- End piece, joined for good to the small ports of a vacuum chamber, and to three of the units that bolt to them.
- Joint to ISO 3669, CF40: six M6 screws on a 58.7 mm circle, and a copper gasket 48.15 outside, 37 inside and 2 thick. The partner is 12.7 thick, and the faces close to 0.3.
- Most screws are M6 x 35, with a 1.6 washer and a 5.2 nut, tightened to 8 N m.
- Depths run from the sealing face. The tube or body behind it is 38.1 outside, and its square end must lie at 4.8, within 0.05.
- The port tubes are 34.9 inside. Units that fill this bore are passed through, so do not narrow it.
- Some ports aim at a point 255 away, and must hit it within 1.
- Ultra-high vacuum, bakes at 200 °C, helium leak tests.
- 275 a year.

What matters beyond the standard face is where the tube ends and how squarely it stands. The flange has a 38.4 mm socket from the back, with a flat shoulder at a depth of 4.8. A tilt of 0.1 across the tube would shift the aim by 0.1 / 38.1 x 255 = 0.7 mm, most of the 1 allowed. So the shoulder is held to 0.05 from the sealing face.

The socket leaves 0.3 of play for drawn tube. The bore in front of it is 35, just wider than the tube's 34.9, so nothing catches on the way in. The weld runs there, on the vacuum side, and the gap round the tube stays open to the air.

The flange is 304L, turned and drilled: 70 across and 12.7 thick, with the knife edge on a 41.9 circle. Two flanges, gap, washer and nut make 32.5, which suits the 35 mm screws. Two grooves let helium in to the gasket.

The model, in build123d:

```python
"""Port flange."""

from collections import namedtuple
from math import radians, tan
from build123d import *

Size = namedtuple("Size", "outside thick holes hole circle recess knife land gasket_bore groove_w groove_deep root")
CF40 = Size(70, 12.7, 6, 6.7, 58.7, 48.3, 41.9, 4.8, 37, 2.5, 0.9, 0.75)
CF16 = Size(34, 7.5, 6, 4.4, 27, 21.4, 18.3, 3.3, 16, 1.5, 0.6, 0.3)
KNIFE_DEEP = 0.65
KNIFE_TIP = 0.1
KNIFE_FLANK = 20
KNIFE_BACK = 70
RECESS_FLOOR = 1.2
RIM_CHAMFER = 0.8
SMALL_EDGE = 0.3
TUBE_PLAY = 0.3
PORT_D = 38.1
PORT_BORE = 35
PORT_SOCKET = PORT_D + TUBE_PLAY
UP = (Align.CENTER, Align.CENTER, Align.MIN)


def up(z):
    return Pos(0, 0, z)


def spin(angle):
    return Rot(0, 0, angle)


def bolt_circle(size):
    """The holes straddle the leak-check grooves."""
    return [spin((k + 0.5) * 360 / size.holes) * Pos(size.circle / 2, 0) for k in range(size.holes)]


def rims(part, d, z=None):
    """The circular edges of that diameter, at that height if one is given."""
    return [e for e in part.edges().filter_by(GeomType.CIRCLE) if abs(2 * e.radius - d) < 1e-4 and (z is None or abs(e.arc_center.Z - z) < 1e-4)]


def knife(size, outside):
    """(diameter, z) corners of the knife edge: its flank from that diameter inward, the narrow turned flat of its tip, and its foot."""
    back = size.knife - 2 * KNIFE_TIP
    return [(outside, KNIFE_DEEP + (outside - size.knife) / 2 * tan(radians(KNIFE_FLANK))), (size.knife, KNIFE_DEEP), (back, KNIFE_DEEP),
            (back - 2 * (RECESS_FLOOR - KNIFE_DEEP) / tan(radians(KNIFE_BACK)), RECESS_FLOOR)]


def knife_recess(size):
    """Section of what is turned out of a CF face."""
    with BuildSketch(Plane.XZ) as section:
        Polygon((0, 0), (size.recess / 2, 0), *[(d / 2, z) for d, z in knife(size, size.recess)], (0, RECESS_FLOOR), align=None)
        fillet(vertices().group_by(Axis.X)[-1].sort_by(Axis.Y)[-1], size.root)
        Rectangle(size.recess / 2, KNIFE_DEEP, align=Align.MIN)
    return section.sketch


def cf_blank(size):
    with BuildPart() as part:
        Cylinder(size.outside / 2, size.thick, align=UP)
        chamfer(rims(part, size.outside, 0), SMALL_EDGE)
        chamfer(rims(part, size.outside, size.thick), SMALL_EDGE if size is CF16 else RIM_CHAMFER)
        with Locations(*bolt_circle(size)):
            Hole(size.hole / 2)
        with BuildSketch():  # leak-check grooves
            with PolarLocations(size.outside / 2, 2):
                SlotCenterToCenter(size.outside - size.recess + 2 * SMALL_EDGE, size.groove_w)
        extrude(amount=size.groove_deep, both=True, mode=Mode.SUBTRACT)
        revolve(knife_recess(size), mode=Mode.SUBTRACT)
    return part.part


size = CF40
bore = PORT_BORE
socket = PORT_SOCKET

with BuildPart() as part:
    add(cf_blank(size))
    with Locations(up(size.thick)):
        CounterBoreHole(bore / 2, socket / 2, size.thick - size.land)
    chamfer(rims(part, socket, size.thick), SMALL_EDGE)

result = part.part
```
